Each planet gear in the slow stage of a joint reducer turns on one of these. A needle cage, 4 x 7 x 7, runs directly on it, so its surface is the inner race.

Measure from the ends of the carrier's legs. The carrier's face is 7.5 mm above, with a blind hole of 3.98 mm, 5.2 deep. Below the datum come a shim of 0.1 to 0.5 mm and then a support plate, 2.7 thick, with a 3.5 mm reamed hole. The legs and shim must set the plate's position, never this part. The plate has to slide on and off by hand, and nothing may stand out beneath it.

The planet loads it with 635 N at peak, at the middle of the 7.5 mm space. It runs in grease. It must not work its way out. We need 1,500 a year.

Needles rolling on the surface call for a through-hard race, so this is 100Cr6, turned, hardened to 60 HRC and ground.

It keeps its full 4 mm into the carrier, where it bends most. If the plate gave no help at all, the stress there would be 635 × 3.75 / 6.28 = 379 MPa, which this steel bears easily. It sits 4.5 mm deep with 0.02 mm of press, short of the hole's floor.

The far end steps down to a 3.49 mm tenon, which slides in the plate with 0.01 mm of play. The tenon reaches 2.8 mm below the datum, so it ends flush under the plate with the thinnest shim. Its shoulder stops 0.05 mm short of the datum, so the plate is never held off. That same shoulder is too wide for the plate's hole, and so the pin can't walk out. A 0.2 mm radius eases the step.

The part in CadQuery (millimetres):

```python
"""Output pin. It runs into the carrier at its full size, with no step where it bends most; its shoulder lies over the support plate, so it can't walk out."""

import cadquery as cq

SECOND_WIDTH = 7
EDGE = 0.3  # lead-in and broken edge
PIN_PLAY = 0.01  # the tenon is f6, to slide in the plate's reamed hole; the pin bends a little if its two holes are not quite in line
PLANET_BEARING = (4, 10, 3, 6, 8, 1.6, 7)  # a ball bearing of the fast stage; only its 4 mm bore is used here, as the pin's size
PIN_D = PLANET_BEARING[0]  # the pin is ground to h5
TENON_D, TENON_ROOT_R = 3.5, 0.2  # the plate's reamed hole, and the radius at the tenon's root
PIN_SET = 4.5
PLATE_TENON_L = 2.8
PIN_SHORT = 0.05  # the legs and the shim space the support plate, and the pin's shoulder stays clear
WASHER_T = 0.2
END_FLOAT = 0.1  # of the planet gear, between its two washers
SECOND_ROOM = SECOND_WIDTH + 2 * WASHER_T + END_FLOAT

tenon_d, top = TENON_D - PIN_PLAY, SECOND_ROOM + PIN_SET
tenon_r, pin_r = tenon_d / 2, PIN_D / 2

pin = (
    cq.Workplane("XZ")
    .moveTo(0, -PLATE_TENON_L)
    .lineTo(tenon_r - EDGE, -PLATE_TENON_L)
    .lineTo(tenon_r, -PLATE_TENON_L + EDGE)
    .lineTo(tenon_r, PIN_SHORT - TENON_ROOT_R)
    .tangentArcPoint((tenon_r + TENON_ROOT_R, PIN_SHORT), relative=False)
    .lineTo(pin_r, PIN_SHORT)
    .lineTo(pin_r, top - EDGE)
    .lineTo(pin_r - EDGE, top)
    .lineTo(0, top)
    .close()
    .revolve(360, (0, 0, 0), (0, 1, 0))
)

result = pin
```
